The tendons of a powered glove end at the fingertip, and this ring for the little finger is what they are stitched to. It goes over a leather covering of 20 mm diameter.

Zero is the end joint's axis. Inside the covering a cloth cap starts at 6 mm and runs to the tip; the stitches must reach it. A grip pad starts at 14 mm on the palm side. The next ring toward the hand ends 1 mm before zero on the back and 4.5 mm before it at the palm. Its palm channel stands out to 13.6 mm from the finger's axis, and the rounded rim of a steel rivet, 3.2 mm across, stands 0.6 mm out of the channel's mouth. The joint bends by up to 50 degrees.

The closing tendon arrives at the palm, 11.6 mm from the finger's axis, with 53 N. Two opening strands arrive on the back, 3 mm to each side and 11.25 mm from the axis, with at most 46 N together. Quantity: ten a year.

The ring has to spread a stitched pull over the covering and the cap, and must not stop the joint from folding. I make it of 1 mm leather, cut flat and wrapped round a mandrel with three ribs. These leave a channel for each strand, so the tendons stay in line up to their stitches.

On the back it runs from 1 to 13 mm, and 7 mm of that lie over the cap. At the palm it starts only at 7.5 mm. A bend of 50 degrees shortens the palm side by 2 x 10 x tan 25° = 9.3 mm at the covering, where 4.5 + 7.5 = 12 mm are free. But the channels of both rings stand out to 11.6 + 1 + 1 = 13.6 mm from the axis, and there the next ring's edge swings to 13.6 x sin 50° - 4.5 x cos 50° = 7.5 mm; its rivet's rounded rim comes to 7.4 mm. So the joint folds fully, but with nothing to spare, and the palm edge must not be cut any nearer to zero. The start at 7.5 mm leaves 5.5 mm for the closing tendon's stitches, all over the cap; their strength is to be tested. The front end is square and stops 1 mm before the grip pad. The strip laps by 32 degrees on the thumb's side, clear of all three channels.

The part in build123d (millimetres):

```python
"""Little tip sleeve."""

import math
from collections import namedtuple
from build123d import *

BLACK_T = 1
LINER_D = 2.5
RIVET_D = 2
RIVET_RIM = (3.2, 0.6)
Size = namedtuple("Size", "r first tip crotch hood pip dip")
LARGE = Size(r=10.5, first=47, tip=28.5, crotch=22.5, hood=26, pip=40, dip=16)
SMALL = Size(r=10, first=39, tip=28, crotch=16.5, hood=19.5, pip=26, dip=12)
Finger = namedtuple("Finger", "size second knuckle spread roll mcp")
FINGERS = {
    "index": Finger(LARGE, 22, (8, -37, -7), 7, -5.5, 13),
    "middle": Finger(LARGE, 29, (13, -15, -1), 12, -6.5, 27),
    "ring": Finger(LARGE, 26, (10, 7.5, -2), 15, -8.5, 27.5),
    "little": Finger(SMALL, 20, (8, 29, -4.5), 30, -13, 27),
}
SLEEVE_GAP = 1
TIP_SLEEVE_L = 12
TONGUE_L = 2.5
SLEEVE_LAP = 32
SLEEVE_SHOULDER, SLEEVE_BELLY = 0.6, -0.65  # heights, in finger radii, between which a sleeve's ends slant
HOOD_ANGLES = (31, 102)  # from the back of the finger: the first sleeve's tongue, and where it is widest
PIP_RELIEF, DIP_RELIEF = (3.7, 7), (4.5, 7.5)  # cut-backs at the palm side, before and after the joint
LAP_GAP = 0.2
Strip = namedtuple("Strip", "run thick start heading")


def advance(pose, step, thick, share=1.0):
    """The pose (y, z, heading) after that share of one straight or bend."""
    y, z, heading = pose
    if not isinstance(step, tuple):
        return y + step * share * math.cos(math.radians(heading)), z + step * share * math.sin(math.radians(heading)), heading
    turn = step[0] * share
    chord = 2 * (step[1] + thick / 2) * math.sin(math.radians(abs(turn)) / 2)
    return y + chord * math.cos(math.radians(heading + turn / 2)), z + chord * math.sin(math.radians(heading + turn / 2)), heading + turn


def beside(pose, left):
    y, z, heading = pose
    return y - left * math.sin(math.radians(heading)), z + left * math.cos(math.radians(heading))


def strip_section(strip, x=0):
    """The section of a rolled strip, across x."""
    with BuildSketch(Plane.YZ.offset(x)) as section:
        with BuildLine():
            pose, faces = (*strip.start, strip.heading), (-strip.thick / 2, strip.thick / 2)
            Line(*[beside(pose, face) for face in faces])
            for step in strip.run:
                middle, end = advance(pose, step, strip.thick, 0.5), advance(pose, step, strip.thick)
                for face in faces:
                    if isinstance(step, tuple):
                        ThreePointArc(beside(pose, face), beside(middle, face), beside(end, face))
                    else:
                        Line(beside(pose, face), beside(end, face))
                pose = end
            Line(*[beside(pose, face) for face in faces])
        make_face()
    return section.sketch


def rolled(strip, x0, x1):
    with BuildPart() as band:
        extrude(strip_section(strip, x0), amount=x1 - x0, dir=(1, 0, 0))
    return band.part


def oval_point(r, centres, normal):
    cos, sin = math.cos(math.radians(normal)), math.sin(math.radians(normal))
    if abs(sin) * centres[0] <= abs(cos) * centres[1]:
        return math.copysign(centres[0], cos) + r * cos, r * sin
    big = r + math.hypot(*centres)
    return big * cos, big * sin - math.copysign(centres[1], sin)


def at(place, *point):
    return (place * Pos(*point)).position


def channel_angles(r, lift=0, d=LINER_D, up=LINER_D / 2):
    """A channel over a tube whose axis is so far up: half its turn, and half its width seen from the finger's axis. lift: its foot lies so far off the finger."""
    liner, foot, apart = r + up, r + lift + 2 * BLACK_T, d / 2 + 2 * BLACK_T
    width = math.degrees(math.acos((liner**2 + foot**2 - apart**2) / (2 * liner * foot)))
    return 180 - math.degrees(math.acos((liner**2 + apart**2 - foot**2) / (2 * liner * apart))), width


def sleeve_strip(r):
    """Once round the finger, unbroken under the flexor and over two channels on its back; it laps on itself at the thumb's side, where it is longest."""
    lift = BLACK_T + LAP_GAP / 2
    (turn, width), (last_turn, last_width), (palm_turn, palm_width) = channel_angles(r), channel_angles(r, lift), channel_angles(r, 0, RIVET_D, RIVET_RIM[0] / 2)
    foot, palm_foot, first = (width - turn, BLACK_T), (palm_width - palm_turn, BLACK_T), 2 * width + 2
    run = [(180 - palm_width - first, r), palm_foot, (2 * palm_turn, RIVET_D / 2), palm_foot, (180 - palm_width - 2 * width, r), foot, (2 * turn, LINER_D / 2),
           (2 * (width - turn), BLACK_T), (turn + last_turn, LINER_D / 2), (last_width - last_turn, BLACK_T), (first + SLEEVE_LAP - width - last_width, r + lift)]
    return Strip(run, BLACK_T, oval_point(r + BLACK_T / 2, (0, 0), 90 + first), 180 + first)


def hood_edge(size, angle):
    """Where the first sleeve begins, at an angle from the back of the finger: a tongue that widens until it closes round."""
    share = (abs((angle + 180) % 360 - 180) - HOOD_ANGLES[0]) / (HOOD_ANGLES[1] - HOOD_ANGLES[0])
    return (size.hood + TONGUE_L) * min(max(share, 0), 1) - TONGUE_L


def hood_cutter(size):
    half = [HOOD_ANGLES[0] + (HOOD_ANGLES[1] - HOOD_ANGLES[0]) * k / 4 for k in range(5)] + [130, 163]
    frames = [(Rot(-angle, 0, 0), hood_edge(size, angle)) for angle in [*half, *[360 - a for a in half[::-1]]]]
    return Solid.make_loft([Wire.make_polygon([at(turn, x, 0, z) for x, z in ((-size.r, size.r / 2), (edge, size.r / 2), (edge, 2 * size.r), (-size.r, 2 * size.r))])
                            for turn, edge in frames], ruled=True)


def sleeve(strip, r, back, palm, cutter=None):
    """back, palm: where it begins and ends on those sides; it is shorter at the palm, so that the joints can fold."""
    begin = back[0] if cutter else palm[0]
    with BuildPart() as part:
        add(rolled(strip, back[0] - 1, back[1] + 1))
        with BuildSketch(Plane.XZ):
            Polygon((back[0], 2 * r), (back[0], SLEEVE_SHOULDER * r), (begin, SLEEVE_BELLY * r), (begin, -2 * r),
                    (palm[1], -2 * r), (palm[1], SLEEVE_BELLY * r), (back[1], SLEEVE_SHOULDER * r), (back[1], 2 * r), align=None)
        extrude(amount=2 * r, both=True, mode=Mode.INTERSECT)
        if cutter:
            add(cutter, mode=Mode.SUBTRACT)
    return part.part


def sleeve_spans(finger):
    """For the three sleeves: (begin, end) on the back, and (begin, end) at the palm."""
    size, tip_end = finger.size, SLEEVE_GAP + TIP_SLEEVE_L
    return (((-TONGUE_L, size.first - SLEEVE_GAP), (size.hood, size.first - size.r - PIP_RELIEF[0])),
            ((SLEEVE_GAP, finger.second - SLEEVE_GAP), (PIP_RELIEF[1], finger.second - DIP_RELIEF[0])),
            ((SLEEVE_GAP, tip_end), (DIP_RELIEF[1], tip_end)))


name = "little"
k = 2

size = FINGERS[name].size

result = sleeve(sleeve_strip(size.r), size.r, *sleeve_spans(FINGERS[name])[k], None if k else hood_cutter(size))
```
